Inside a gripper's housing, this wall separates two air cylinders on one axis and is the end stop for both pistons. Taking the step in the housing's bore as datum, the bore is 47 mm behind it and 56 mm ahead, widened to 59 mm over the first 5.65 mm for a 2 mm circlip whose rear face is 3.5 mm ahead; the rear piston must stop 5 mm behind the datum, the front piston rests 3.5 mm ahead of it, and a 9.96 mm rod slides through the middle. A return spring 34 mm across in 2.6 mm wire, 150 N at most, seats 0.5 mm ahead of the datum, feed air must get round the outside ahead of the step, and air at 8 bar loads the front with about 1,325 N, and the rear piston can press forward with 1,270 N; 150 a year.

The stops fix the length at 8.5 mm, and in that I need two seals and a spring seat. It is a plain turned disc of 6061-T6, with the spigot, both grooves and the rod hole cut in one chucking so that they share an axis.

A 54 mm flange, 3.5 mm thick, fills the space between step and circlip. It passes the 56 mm bore and leaves 2.5 mm all round in the widened part for the air. The step carries the flange on about 480 mm², so 1,325 N presses with 2.8 MPa. The other way, the circlip takes 1,270 N on about 290 mm², or 4.4 MPa.

The seals sit one behind the other: a 2 mm cord on the 46.9 mm spigot near the rear, and another round the rod further forward. The spring's pocket lies between them, from 20 to 35 mm diameter and 5.5 mm deep, with 3 mm of wall left. The rod hole is 10.2 mm, so the rod touches only its seal.

The model, in build123d:

```python
"""Partition. It is drawn forward from its rear face at z = 0, so the step in the housing's bore lies at z = 5; names in _Z count from the housing's rear face."""

import math
from build123d import *

EJECT = 10
EDGE, LEAD_IN = 0.3, 0.5
FLIP = Rot(180, 0, 0)
FLOOR_Z, STEP_Z = 4.5, 34.5
SEAT_BORE = 47
PISTON_L = 12.5
SMALL_W = 2.7
SMALL_DEPTH = 1.6
ROD_SEAL_D = 13.5
ROD_D = 10
ROD_HOLE = 10.2
EJECTOR_BOSS_L = 2.5
EJECTOR_L = EJECTOR_BOSS_L + PISTON_L
EJECTOR_HUB_D = 20
EJECTOR_POCKET = 35
PARTITION_D, PARTITION_FLANGE, PARTITION_PLAY, PARTITION_RECESS = 54, 3.5, 0.1, 5.5
PARTITION_SEAL_AT, PARTITION_ROD_SEAL_AT = 0.9, 3.9
PARTITION_Z = FLOOR_Z + EJECTOR_L + EJECT
CLIP_Z = STEP_Z + PARTITION_FLANGE
PARTITION_L = CLIP_Z - PARTITION_Z


def broken(contour):
    """A turned contour (diameter, height, chamfer) with its chamfers worked in; a chamfer is one size or (across, along)."""
    out = []
    for k, (d, z, *size) in enumerate(contour):
        if not size:
            out.append((d, z))
            continue
        across, along = size[0] if isinstance(size[0], tuple) else size * 2
        for d2, z2, *_ in (contour[k - 1], contour[(k + 1) % len(contour)]):
            out.append((d, z + math.copysign(along, z2 - z)) if d2 == d else (d + math.copysign(2 * across, d2 - d), z))
    return out


def half_section(contour):
    with BuildSketch(Plane.XZ) as sketch:
        with BuildLine():
            Polyline(*[(d / 2, z) for d, z in broken(contour)], close=True)
        make_face()
    return sketch.sketch


def ring_section(inner, outer, start, length):
    return half_section([(inner, start), (outer, start), (outer, start + length), (inner, start + length)])


def spring_pocket(hub, wall, depth):
    """The room for a spring round a hub, down from z = 0."""
    with BuildPart() as pocket:
        revolve(half_section([(hub - 2 * EDGE, 0), (hub, -EDGE), (hub, -depth), (wall, -depth), (wall, -EDGE), (wall + 2 * EDGE, 0)]), Axis.Z)
    return pocket.part


def partition_contour():
    spigot, flange = SEAT_BORE - PARTITION_PLAY, PARTITION_L - PARTITION_FLANGE
    return [(ROD_HOLE, 0, LEAD_IN), (spigot, 0, EDGE), (spigot, flange), (PARTITION_D, flange), (PARTITION_D, PARTITION_L, EDGE), (ROD_HOLE, PARTITION_L, EDGE)]


with BuildPart() as partition:
    revolve(half_section(partition_contour()), Axis.Z)
    with Locations(FLIP):
        add(spring_pocket(EJECTOR_HUB_D, EJECTOR_POCKET, PARTITION_RECESS), mode=Mode.SUBTRACT)
    revolve(ring_section(SEAT_BORE - 2 * SMALL_DEPTH, SEAT_BORE, PARTITION_SEAL_AT, SMALL_W), Axis.Z, mode=Mode.SUBTRACT)
    revolve(ring_section(ROD_D, ROD_SEAL_D, PARTITION_ROD_SEAL_AT, SMALL_W), Axis.Z, mode=Mode.SUBTRACT)

result = partition.part
```
